A thin stainless sealing strip, 40 mm wide and 0.15 thick, covers the opening of a linear slide. We need the piece that holds it down at each end, so 800 a year.

It sits in a notch in the end block: 18 mm long from the block's inner face, 54 wide and 10 deep, with 6.5 mm radii in the two closed corners. The strip lies on the notch floor along the middle and ends 1 mm short of the closed side. Two M3 threads are in the floor, 9 mm from the inner face and 22.5 mm either side of the middle.

The strip is dragged lightly by wipers, a few newtons, at every stroke. Nothing may stand above the notch. The place is dusty and gets wiped down.

The notch gives the outline: 17 x 53 mm, 0.5 mm clear all round, with 6.5 mm radii on the two corners that face the closed end. The other two have 1 mm.

Stainless 303 mills well and needs no coating that wiping could wear off. The screws pull 2.5 mm outside the strip, so the clamp bears on the strip's two edges and its middle bows up: at 4 mm thick and 1 kN a screw, by only 0.03 mm. The middle of the strip is not pressed, but the edges are enough: 2 kN at a friction of 0.15 holds 300 N, against a few newtons of drag. With a 1.65 mm button head on top it still ends about 4 mm below the block's top.

The 3.4 mm screw holes begin 20.8 mm from the middle, 0.8 mm outside the strip's edge. The strip therefore needs no holes and can be cut straight from the coil. The upper edges are chamfered 0.5 mm for the cleaning cloth.

The part in FreeCAD (millimetres):

```python
"""Strip clamp. The origin is midway between the screws, on the underside, 9 mm from the block's inner face; +X looks at the notch's closed end."""

import FreeCAD as App
import Part
from FreeCAD import Vector

EDGE = 0.5
NOTCH_R = 6.5
KEEPER_L, KEEPER_W, KEEPER_T, KEEPER_Y = 17, 53, 4, 22.5
CLEARANCE = {3: 3.4, 4: 4.5, 5: 5.5, 6: 6.6}
BOTH = (-1, 1)

keeper = Part.makeBox(KEEPER_L, KEEPER_W, KEEPER_T, Vector(-KEEPER_L / 2, -KEEPER_W / 2, 0))
for side, radius in ((-1, 1), (1, NOTCH_R)):
    upright = [
        e for e in keeper.Edges
        if abs(e.CenterOfMass.z - KEEPER_T / 2) < 1e-3 and abs(e.CenterOfMass.x - side * KEEPER_L / 2) < 1e-3
    ]
    keeper = keeper.makeFillet(radius, upright)

keeper = keeper.makeChamfer(EDGE, [e for e in keeper.Edges if abs(e.CenterOfMass.z - KEEPER_T) < 1e-3])

for j in BOTH:
    keeper = keeper.cut(Part.makeCylinder(CLEARANCE[3] / 2, KEEPER_T + 2, Vector(0, j * KEEPER_Y, -1)))

result = keeper
Part.show(result)
```
